Two electrical cabinets hang side by side at the end of a driverless cart, on two horizontal rails 215 mm apart in height. Design the rail; both are the same, so 50 a year.

Measure from the cart's centre line. Behind the rail stand two S235 uprights, 40 mm square tube, centred at ±230 mm. Their front faces are 8 mm behind the cabinets' flat backs. Each cabinet is fixed from its inside with M8 × 10 screws through its 1.5 mm back, at ±65 and ±385 mm on the rail's mid-height. Nobody can reach behind to hold a nut.

The cabinets weigh at most 45 kg together, with their weight about 100 mm in front of the rails. Allow three times that for knocks. Cable glands 42 mm across stick out behind the cabinets, centred 48 mm below the lower rail's screws.

The gap between uprights and cabinets is 8 mm, and the screws need a thread they can find blind. A flat bar 8 mm thick does both: it fills the gap, and M8 tapped straight through it has one diameter of thread. It is S235, sawn to 810 mm, drilled and tapped at four places, then welded to the uprights.

The length leaves 20 mm beyond the outer holes. The height is 50 mm. Half of that reaches 25 mm below the screws, and the glands start 27 mm below them, so it just clears.

The overhanging weight pulls the upper rail forward with 440 N × 100 / 215 = 205 N, or 51 N a screw. The outer screws stand 135 mm beyond the uprights. With the knock factor of three that is 21 N m on a modulus of 533 mm³, or 39 MPa.

CAD program (FreeCAD, mm):

```python
"""Back rail. x runs from one end, so the cart's centre line is at x = 405; y is up from mid-height, and the cabinets lie against z = 4."""

import FreeCAD as App
import Part
from FreeCAD import Vector

Z = Vector(0, 0, 1)
SIDES = (-1, 1)
CABINET = (450, 360, 176.5)
CABINET_BOLT_X = 160
BACK_RAIL = (810, 50, 8)


def grid(dx, dy):
    """Four points, dx by dy apart."""
    return [(i * dx / 2, j * dy / 2) for i in SIDES for j in SIDES]


rail = Part.makeBox(*BACK_RAIL, Vector(0, -BACK_RAIL[1] / 2, -BACK_RAIL[2] / 2))
holes = [
    Part.makeCylinder(8 / 2, BACK_RAIL[2], Vector(BACK_RAIL[0] / 2 + a + b, 0, BACK_RAIL[2] / 2), -Z)
    for a, b in grid(CABINET[0], 2 * CABINET_BOLT_X)
]

result = rail.cut(holes)
Part.show(result)
```
